Under the battery well of a small boat, an aluminium strip 156 mm long and 28 mm wide backs two M4 rivet nuts. We need a support that carries the strip's load down to the hull.

Take the strip's underside as datum. The hull's inner face lies 12.6, 16.8, 20.0, 21.7 and 22.5 mm below it, at even 39 mm steps from fore to aft. The support's centre plane is 9.5 mm outboard of the nuts, whose bodies are 6 mm across.

Strip and hull will be bonded to it; the hull is ASA. Two packs of 3.7 kg stand on two such strips and see 10 g, so allow 360 N each. The space is closed for life and may be damp. We need 300 a year.

A closed space calls for something that cannot corrode or work loose. I cut the bearer from ASA plate, the hull's own material, so the two expand together and bond well.

It stands on edge, so one flat cut with a router gives the whole shape. A laser would melt and char the edges that are glued, and ASA gives off toxic fumes under it. The top is straight and runs the strip's full 156 mm. The foot follows the hull in two arcs through the five given heights, which keeps the glue line even.

At 6 mm thick it presses on 156 x 6 = 936 mm², and 360 N makes only 0.4 MPa. The thickness is there for a steady edge to stand and glue on. It also stays 3.5 mm clear of the nut bodies, so the top needs no notches.

CAD program (CadQuery, mm):

```python
"""Floor bearer. Stands on edge between the aluminium strip, whose underside is at y = 0, and the hull, and is bonded to both.

x runs aft from the strip's middle, y up. WELL_FLOOR and FLOOR_BEARER_FOOT are heights over the boat's base, where the strip's underside lies at 59.
"""

import cadquery as cq

WELL_FLOOR = 62
CRADLE_STRIP_L = 156
BEARER_T = 6
FLOOR_BEARER_FOOT = (46.4, 42.2, 39, 37.3, 36.5)
BACKING_T = 3

foot = [(CRADLE_STRIP_L * (k / 4 - 0.5), z - WELL_FLOOR + BACKING_T) for k, z in enumerate(FLOOR_BEARER_FOOT)]
bearer = (
    cq.Workplane("XY")
    .moveTo(*foot[0])
    .threePointArc(foot[1], foot[2])
    .threePointArc(foot[3], foot[4])
    .lineTo(CRADLE_STRIP_L / 2, 0)
    .lineTo(-CRADLE_STRIP_L / 2, 0)
    .close()
    .extrude(BEARER_T)
)

result = bearer
```
